Please design the shaft that takes torque from a gearmotor to a track pulley: 15 N m rated, 30 at peak, 60 rpm, both ways, in water and grit. Each robot has two, so 600 a year.

Distances run outward from the tub wall:
- Gearmotor shaft 14 mm across, ending at 28, with a 5 mm key, 20 long, from 7 to 27. The gearbox's boss ends at 3.
- A housing of 35 mm bore surrounds the joint up to 39, then a 28 mm hole up to 42.
- Lip seal for a 20 mm shaft, 32 to 39.
- Ball bearing of 15 mm bore, 42 to 51.
- Pulley 59 to 139. Its 15 mm hub bore runs from 77 to 121 and takes a 5 x 5 x 40 key. It must be held outward; a spacer on the shaft, from 51 to 77, stops it inward.
- Outer bearing of 15 mm bore, 167 to 183.5, slid on last.

The track pulls across the pulley with about 600 N.

Diameters fall from the motor outward, so everything slides on from the far end. I turn it from stainless 303, which cuts freely and doesn't rust under the seal lip.

The inner end is a 28 mm socket, bored 14 and 25 deep. A 5 mm slot right through its wall takes the motor's key, which is easier to cut than a blind internal keyway. At 30 N m the key pushes with 4.3 kN on 15 by 2 mm, or 143 MPa.

Then come 20 mm for the seal, 15.01 for a tight inner bearing, and 14.98 to the end at 185, so that the pulley and outer bearing slip on.

The pulley bends the shaft with about 18 N m. Across the 3 mm deep keyway the section modulus is 259 mm³, which gives 70 MPa. The peak torque adds 51 MPa of shear, and together they make 112 MPa; 303 yields at about 200. A circlip groove just past the hub keeps the pulley from moving outward.

The model, in build123d:

```python
"""Drive shaft. Its slotted socket takes the gearmotor's keyed shaft.
z runs outward from the shaft's inner end, which lies 4 mm out from the tub wall.
TRACK_X, BEARING_X, SHAFT_X and SHAFT_END count from the robot's middle, where the tub wall is at 185."""

from build123d import *

TRACK_X = 244
TRACK_W = 80
RECESS_L = 18
TRACK_MID = TRACK_X + TRACK_W / 2
TRACK_MOTOR = dict(d=60, gear=72, length=195, boss=(40, 5), circle=52, first=45, shaft=(14, 30), key=(5, 20, 2))
SEAL = (20, 35, 7)
BEARING_X = 227
SHAFT_X, SHAFT_END, SOCKET_OD, SOCKET_LEN, SOCKET_DEPTH = 189, 370, 28, 26, 25
TRACK_KEY = (5, 40, 3)
B6002 = (15, 32, 9, 20.4)
CLIP15 = (14.3, 1, 2.2)
SLIP = 0.02
LEAD = 0.5
SHAFT_TIGHT = 0.01
X, Y, Z = Vector(1, 0, 0), Vector(0, 1, 0), Vector(0, 0, 1)
DOWN = (Align.CENTER, Align.CENTER, Align.MAX)


def on(x, y, z, up=Z, across=None):
    """A place whose z axis points along up."""
    return Location(Plane((x, y, z), x_dir=across or (Y if abs(Vector(up).X) > 0.9 else X), z_dir=up))


def turned(outside, inside=None, start=0, lead=LEAD):
    """Half section of a turned piece from (diameter, up to z) steps, with a lead-in on every outer corner."""
    def stairs(steps):
        return [(d / 2, z) for (d, end), begin in zip(steps, [start] + [z for _, z in steps]) for z in (begin, end)]

    ring = stairs(outside) + stairs(inside or [(0, outside[-1][1])])[::-1]
    points = []
    for a, p, b in zip(ring[-1:] + ring, ring, ring[1:] + ring[:1]):
        u, v = Vector(*a) - Vector(*p), Vector(*b) - Vector(*p)
        cut = min(lead, u.length / 2.5, v.length / 2.5)
        points += [tuple(Vector(*p) + w.normalized() * cut)[:2] for w in (u, v)] if p[0] and v.cross(u).Z > 0 else [p]
    return points


def groove(floor, start, width, outward=True):
    """Cuts a groove with that floor diameter into the half section being sketched."""
    with Locations((floor / 2, start)):
        Rectangle(8, width, align=(Align.MIN if outward else Align.MAX, Align.MIN), mode=Mode.SUBTRACT)


def holes(places, d, depth, point=False):
    """Holes that go in along -z of each place; a blind one ends in the drill's point."""
    with Locations(*places):
        Cylinder(d / 2, depth, align=DOWN, mode=Mode.SUBTRACT)
        if point:
            with Locations((0, 0, -depth)):
                Cone(0, d / 2, 0.3 * d, align=DOWN, mode=Mode.SUBTRACT)


def keyway(shaft, middle, key):
    """Pocket for a round-ended key, on the +x side of a shaft along z."""
    width, length, depth = key
    with BuildSketch(Plane((shaft / 2 - depth, 0, middle), x_dir=Z, z_dir=X)) as pocket:
        SlotOverall(length, width)
    return pocket.sketch


SHAFT_D = B6002[0]
TRACK_KEY_Z, PULLEY_CLIP_X = TRACK_MID - SHAFT_X, TRACK_X + TRACK_W - RECESS_L

bore, width = TRACK_MOTOR["shaft"][0], TRACK_MOTOR["key"][0]
steps = [(SOCKET_OD, SOCKET_LEN), (SEAL[0], BEARING_X - SHAFT_X), (SHAFT_D + SHAFT_TIGHT, BEARING_X + B6002[2] - SHAFT_X), (SHAFT_D - SLIP, SHAFT_END - SHAFT_X)]
with BuildPart() as shaft:
    with BuildSketch(Plane.XZ):
        Polygon(*turned(steps, [(bore, SOCKET_DEPTH), (0, steps[-1][1])]), align=None)
        groove(CLIP15[0], PULLEY_CLIP_X - SHAFT_X, CLIP15[1] + 0.1)
    revolve(axis=Axis.Z)
    holes([on(0, 0, SOCKET_DEPTH - 1, -Z)], bore - 0.3, 2, point=True)
    extrude(keyway(SOCKET_OD, 0, (width, 2 * (SOCKET_DEPTH - 1), SOCKET_OD / 2 - 5)), amount=SOCKET_OD, dir=X, mode=Mode.SUBTRACT)
    extrude(keyway(SHAFT_D, TRACK_KEY_Z, TRACK_KEY), amount=SHAFT_D, dir=X, mode=Mode.SUBTRACT)

result = shaft.part
```
